The chute of a dumping hopper hangs on two hinge pins, one above each fork pocket. Design the pin.

From the pocket's centre line, the same to left and right:
- fixed plates on the base, 10 mm thick, from 100 to 110 mm;
- chute ribs, 6.35 mm thick, from 114.5 to 120.9 mm, with a standard 4 mm washer outside each.

All bores will be cut to suit your pin. The pocket's roof is 16 mm below the axis. The pin must go in from the hopper's middle, where 307 mm is free between the inner ribs, and come out again with hand tools.

In a hard dump one rib can press on the pin with 38 kN; at rest it is about 3 kN. The chute turns 90 degrees, outdoors and ungreased. Two per hopper makes 1,200 a year.

Bending sets the diameter. From mid-rib to mid-plate is 12.7 mm, so 38 kN gives 483 Nm. In a 24 mm pin that is 356 MPa; in a 20 mm pin it would be 615 MPa. I take 24 mm in C45, and the bar's certified yield must be checked against 356 MPa. The pin clears the pocket's roof by 4 mm.

At 274 mm long it enters through the 307 mm gap. It has no head: a 5 mm cross hole, 8 mm from each end, takes a split pin outside the washer. The holes are 258 mm apart, which leaves about 1.7 mm of end play on each side, and either end can be undone.

The bar is sawn, its ends are turned to a 1.5 mm chamfer to find the four bores, and it is drilled and zinc-plated.

The model, in OpenSCAD:

```openscad
// Hinge pin. z runs along it from one end; the pocket's centre line is at z = 137.

$fn = 96;

PIN_D = 24;
PIN_L = 274;
PIN_END = 8;
PIN_CHAMFER = 1.5;
COTTER_D = 5;

module cross_drilled_pin(length, holes) {
    difference() {
        rotate_extrude()
            polygon([
                [0, 0],
                [PIN_D / 2 - PIN_CHAMFER, 0],
                [PIN_D / 2, PIN_CHAMFER],
                [PIN_D / 2, length - PIN_CHAMFER],
                [PIN_D / 2 - PIN_CHAMFER, length],
                [0, length]
            ]);

        // cotter holes
        for (z = holes)
            translate([0, 0, z])
                rotate([90, 0, 0])
                    cylinder(d = COTTER_D, h = 2 * PIN_D, center = true);
    }
}

cross_drilled_pin(PIN_L, [PIN_END, PIN_L - PIN_END]);
```
